A motor turns a floor robot's mop through this worm; 60,000 a year. Datum: middle of the thread, z toward the motor, mm.

- Wheel: acetal, 40 teeth, module 0.8, 6 wide, axis 20 from the worm's; one turn of the worm moves it one tooth.
- Motor: face at z 19, centring boss to z 17; shaft 2.3 across, ending at z 7.
- Far end runs in a plastic bearing, bore 3.2, z −7.6 to −12.3.
- Housing: radius 5.6 round the thread, z −7.6 to 18.
- Wheel torque 0.15 N m at 180 rpm, peaks of 0.5 N m, both ways.
- With the motor off, it should hold a raised mop, which turns the wheel back with 0.06 N m.
- Greased, closed case.

Forty teeth of module 0.8 have a pitch diameter of 32 mm, so a centre distance of 20 leaves 8 mm for the worm. One start with a lead of 2.51 mm gives a lead angle of 5.7 degrees. It holds a raised mop if friction stays above about 0.1; greased, that is close and has to be tested.

At 7,200 rpm a worm that runs out of true would whine and wear the wheel. It is therefore turned from bar in one chucking, with bore, thread and journal on one axis. Brass C360 cuts cleanly and runs well on acetal.

The thread is 14 mm long, well past the wheel's contact. Toward the motor a hub of 5.8 mm, just under the thread's root, lets the tool run out. Its 2.28 bore presses onto 9.8 mm of shaft, which must also carry the peak thrust of 0.5/0.016 = 31 N. The hub ends 0.2 mm short of the motor's boss.

The 3 mm journal steadies the far end, so the motor's shaft does not bend away from the wheel.

The model, in FreeCAD:

```python
"""Worm."""

import math
import FreeCAD as App
import Part
from FreeCAD import Vector

MOTOR_385 = dict(shaft=2.3, reach=12)
WORM_MODULE = 0.8
WORM_D = 8
WORM_HALF = 7
WORM_LEAD = math.pi * WORM_MODULE
WORM_HUB, WORM_JOURNAL = (6, 16.8), (3, 12)  # diameter, end; the hub is turned 0.2 thinner, to lie under the thread's root
MOP_MOTOR_X = 19


def polygon(*points):
    return Part.makePolygon([Vector(r, 0, z) for r, z in points + points[:1]])


def lean(height, draft):
    return abs(height) * math.tan(math.radians(draft))


WORM_TIP, WORM_ROOT = WORM_D / 2 + WORM_MODULE, WORM_D / 2 - 1.25 * WORM_MODULE
WORM_BORE = (MOTOR_385["shaft"] - 0.02, MOP_MOTOR_X - MOTOR_385["reach"] - 0.8)  # diameter, bottom
WORM_GAP = WORM_LEAD / 2 + 0.05 - 2 * lean(1.25 * WORM_MODULE, 20)  # the groove's width at its root


def make_worm():
    (hub, end), (pin, far), half = WORM_HUB, WORM_JOURNAL, WORM_HALF
    top, flare = WORM_TIP + 0.1, WORM_GAP / 2 + lean(WORM_TIP + 0.1 - WORM_ROOT, 20)
    groove = polygon((WORM_ROOT, -WORM_GAP / 2), (top, -flare), (top, flare), (WORM_ROOT, WORM_GAP / 2))
    sweep = Part.BRepOffsetAPI.MakePipeShell(Part.Wire(Part.makeHelix(WORM_LEAD, WORM_LEAD, WORM_D / 2)))
    sweep.setBiNormalMode(Vector(0, 0, 1))
    sweep.add(groove)
    sweep.build()
    sweep.makeSolid()
    turn = sweep.shape()

    worm = Part.makeCylinder(WORM_TIP, 2 * half, Vector(0, 0, -half))
    for k in range(-4, 4):
        worm = worm.cut(turn.translated(Vector(0, 0, k * WORM_LEAD)))
    worm = worm.multiFuse([
        Part.makeCone(pin / 2 - 0.3, pin / 2, 0.3, Vector(0, 0, -far)),
        Part.makeCylinder(pin / 2, far - 0.3 - half, Vector(0, 0, 0.3 - far)),
        Part.makeCylinder(hub / 2 - 0.1, end - half, Vector(0, 0, half)),
    ])
    d, bottom = WORM_BORE
    return worm.cut(Part.makeCylinder(d / 2, end - bottom, Vector(0, 0, bottom)))


result = make_worm()
Part.show(result)
```
